Please design the link between the hinge contact of a pole-top fuse cutout and the clamp for the line conductor. It carries 100 A for years, at 3.5 A/mm² or less, in rain and salt air.

Datum: the axis of the vertical M8 arm bolt, at the underside of the hinge contact; x points outward, to the fuse holder. The part is bolted straight against that contact. The bolt's head, 20 mm across, is below, with an 8 mm square neck.

The conductor clamp's seat, 24 mm high and 42 wide, stands against a vertical face at x = -24 that looks back to the insulator. Its M8 bolt, also square-necked, lies 31.5 mm below the datum, head outward. Both nuts are tightened with one spanner.

Two spring leaves start 18 mm to each side of the centreline, from x = 5 outward. The fallen holder swings back to about x = 16. Quantity: 20,000 a year.

A copper strap joins the two bolted faces without a further joint. It is 28 x 4 mm; at the bolt holes (28 - 9) x 4 = 76 mm² remain, so 100 A gives 1.3 A/mm². The width also leaves 4 mm to the spring leaves on each side.

The strap turns down behind the arm bolt, so that clamp and conductor lie away from the falling holder. Its front end stops at x = 11.5, clear of the holder's swing. The upright is flat for 39.5 mm, and the 24 mm clamp seat lies wholly on this flat, off the bends. The lower end is turned outward in a short foot.

Both holes are 9 mm square. They hold the necks of the carriage bolts, so nobody has to hold a head while tightening.

The piece is pierced and sheared from copper bar, as wide as the strap, so only the ends are cut. The bends have an inner radius of one thickness. Tin plating protects the joints from salt air.

The part in FreeCAD (millimetres):

```python
"""Lower terminal.

The origin is on the arm bolt's axis, at mid-thickness of the strap's top: 2 mm below the
datum at the underside of the hinge contact.
"""

import FreeCAD as App
import Part
from FreeCAD import Vector

NECK_HOLE = 9
STRAP_T, STRAP_W = 4, 28
LOWER_PATH, LOWER_R, LOWER_CLAMP_Z = [(11.5, 0), (-22, 0), (-22, -51.5), (-4, -51.5)], 4, -29.5


def fillet_corners(solid, corners, radius):
    """Round the edges across the strip that are centred on these points."""
    edges = [e for e in solid.Edges
             if any((e.CenterOfMass - p).Length < 1e-3 for p in corners)]
    return solid.makeFillet(radius, edges)


def bent_strip(path, thickness, radius, width):
    """A strip along a path in XZ, with this inner radius at its bends."""
    # The bends are square and all turn towards the inner side
    points = [Vector(x, 0, z) for x, z in path]
    normals = [(b - a).normalize().cross(Vector(0, 1, 0)) for a, b in zip(points, points[1:])]
    offsets = [normals[0]] + [m + n for m, n in zip(normals, normals[1:])] + [normals[-1]]
    inner = [p + o * (thickness / 2) for p, o in zip(points, offsets)]
    outer = [p - o * (thickness / 2) for p, o in zip(points, offsets)]

    profile = Part.Face(Part.makePolygon(inner + outer[::-1] + inner[:1]))
    profile.translate(Vector(0, -width / 2, 0))
    strip = profile.extrude(Vector(0, width, 0))
    strip = fillet_corners(strip, inner[1:-1], radius)
    return fillet_corners(strip, outer[1:-1], radius + thickness)


strap = bent_strip(LOWER_PATH, STRAP_T, LOWER_R, STRAP_W)
neck_hole = Part.makeBox(NECK_HOLE, NECK_HOLE, STRAP_T,
                         Vector(-NECK_HOLE / 2, -NECK_HOLE / 2, -STRAP_T / 2))
clamp_hole = Part.makeBox(STRAP_T, NECK_HOLE, NECK_HOLE,
                          Vector(LOWER_PATH[1][0] - STRAP_T / 2, -NECK_HOLE / 2,
                                 LOWER_CLAMP_Z - NECK_HOLE / 2))

result = strap.cut(neck_hole).cut(clamp_hole)
Part.show(result)
```
